At the top of a domed bird cage, the two roof halves meet beside an opening for swinging flaps. We need the short level piece that finishes one half's edge between the flap and the gable; with four in each cage, that makes 80,000 a year. Distances are from the cage's middle, towards the gable. The outer face of the flap's last bar passes at 149.3 mm; the flap's ears reach further, but rest on the roof bars 4 mm clear of the piece. Five 2 mm roof bars end under the piece at 161.5, 178.5, 195.5, 212.5 and 223.5 mm. The gable is a 3 mm wire arch centred at 229.5 mm; the piece rests on it and must stop it from leaning outward. A 12 mm wide spring clip, centred at 204 mm, grips it together with its twin on the other half. The clip is made for 3 mm wire. All is painted.

The flap leaves room for a rail only near the gable, so this one starts at 152 mm. That clears the flap's last bar by 2.7 mm and still gives 9.5 mm of wire beyond the first roof bar's weld.

At the other end it crosses the arch and turns down outside it, at 233 mm. The gap to the arch is 0.5 mm, so the roof drops on by hand and the arch still cannot lean away. The hook reaches 12 mm below the rail's centre, 7.5 mm past the arch's underside.

The clip fixes the wire at 3 mm. It grips between the bars at 195.5 and 212.5 mm, where 15 mm is free for its 12 mm width. The piece is mild steel, bent once on a CNC wire bender, resistance welded across the five bars and powder coated with the roof half.

The model, in CadQuery:

```python
"""Crown rail."""

import cadquery as cq

RAIL = 3
PITCH = 17
PLAY = 0.5                              # between the hook and the arch, with room for the powder coat
RAIL_EYE = RAIL + PLAY
CORNER = 13.5 * PITCH                   # the gable arch's centre from the cage's middle
CROWN_RAIL_START = 152
ROOF_HALF, ROOF_HOOK = CORNER + RAIL_EYE, 12            # the rails hook down over the arches and keep them from leaning out

start = CROWN_RAIL_START
end = ROOF_HALF
drop = ROOF_HOOK
radius = RAIL_EYE

path = (
    cq.Workplane("XZ")
    .moveTo(start, 0)
    .lineTo(end - radius, 0)
    .tangentArcPoint((end, -radius), relative=False)
    .lineTo(end, -drop)
)

result = cq.Workplane("YZ", origin=(start, 0, 0)).circle(RAIL / 2).sweep(path)
```
